A pump spindle running at 51,600 rpm is balanced in two planes. This part provides the lower one, at the motor end. Distances count downward from the end face of the magnet carrier, against which the part is clamped.

- Magnet carrier: 18.6 mm across. The magnet begins 0.5 mm behind its end face.
- Shaft: ground to 9.51 mm down to 3 mm, tapering to 9 mm at 4 mm; below that an M6 stud to 15 mm.
- An M6 nut, 10 mm across flats and 5.2 mm high, does the clamping, and must not bottom on the shaft.
- The finished spindle is lowered through the motor's 19.6 mm bore.
- Correction is by M2.5 x 3 mm grub screws, under 0.1 g each. They are set from below with the nut in place. Thread lock is allowed at this end of the pump.
- Surroundings: dry vacuum with some purge gas.
- Yearly need: 1,500.

The correction screws have to fit between the nut and the motor's bore. The ring is 18.6 mm across, like the magnet carrier, and passes the 19.6 mm bore with 0.5 mm all round. Six M2.5 threads lie on a 14.4 mm circle. Their inner edges are 11.9 mm across, just outside the nut's 11.5 mm corners, so a key reaches every screw with the nut tight. The threads run right through, so a screw has no seat to tighten against: each is set in thread lock, which alone keeps it from working out.

A pocket of 9.53 mm centres the ring on the ground shaft. It is 4.5 mm deep and the shaft's body ends at 4 mm, so the nut clamps the ring and not the shaft. The ring is 7 mm long, which leaves a 2.5 mm floor under the nut.

A screw pulls outward with at most 0.0001 × 5,404² × 0.0072 = 21 N. The rim's own hoop stress is about 7,900 × 50² = 20 MPa.

It is turned from 304, which is hardly magnetic. A ring of ordinary steel, 0.5 mm from the magnet, would draw off part of its field.

CAD program (build123d, mm):

```python
"""Balance ring, drawn upside down: z = 0 is the face against the magnet carrier, and z counts toward the nut.
CORE_Z, CAN_Z, SHAFT_Z0 and TRIM_Z are heights in the pump, counted upward."""

from collections import namedtuple
from math import cos, radians, sin
from build123d import *

UP = (Align.CENTER, Align.CENTER, Align.MIN)
EDGE = 0.5  # from the carrier's end face to the magnet, and from the end of the shaft's body to the pocket's floor
Screw = namedtuple("Screw", "d pitch core clear head key")
M2_5 = Screw(2.5, 0.45, 2.05, 2.9, 4.5, 2)
CORE_Z = 43
CAN_R = 9.3
CAN_Z = CORE_Z - EDGE
TRIM_Z, TRIM_R, TRIM_HOLES = CAN_Z - 7, 7.2, 6  # height of the ring's lower face, radius of the screw circle, number of holes
HUB_R = 4.75
STUD_R = 3
SHAFT_Z0 = CAN_Z - 4
BALANCE_RING, RING_POCKET = (STUD_R + 0.1, CAN_R, 0, CAN_Z - TRIM_Z), (HUB_R + 0.015, CAN_Z - SHAFT_Z0 + EDGE)


def turned(outside, inside):
    with BuildPart() as p:
        with BuildSketch(Plane.XZ):
            Polygon(*outside, *(inside[::-1] or [(0, outside[-1][1]), (0, outside[0][1])]), align=None)
        revolve(axis=Axis.Z)
    return p.part


def ring(r0, r1, z0, z1):
    return turned([(r1, z0), (r1, z1)], [(r0, z0), (r0, z1)])


def around(r, count, start=0):
    return [(r * cos(radians(start + 360 * k / count)), r * sin(radians(start + 360 * k / count))) for k in range(count)]


TRIM = around(TRIM_R, TRIM_HOLES, 30)

with BuildPart() as p:
    add(ring(*BALANCE_RING))
    Cylinder(*RING_POCKET, align=UP, mode=Mode.SUBTRACT)
    with Locations(*TRIM):
        Hole(M2_5.d / 2)

result = p.part
```
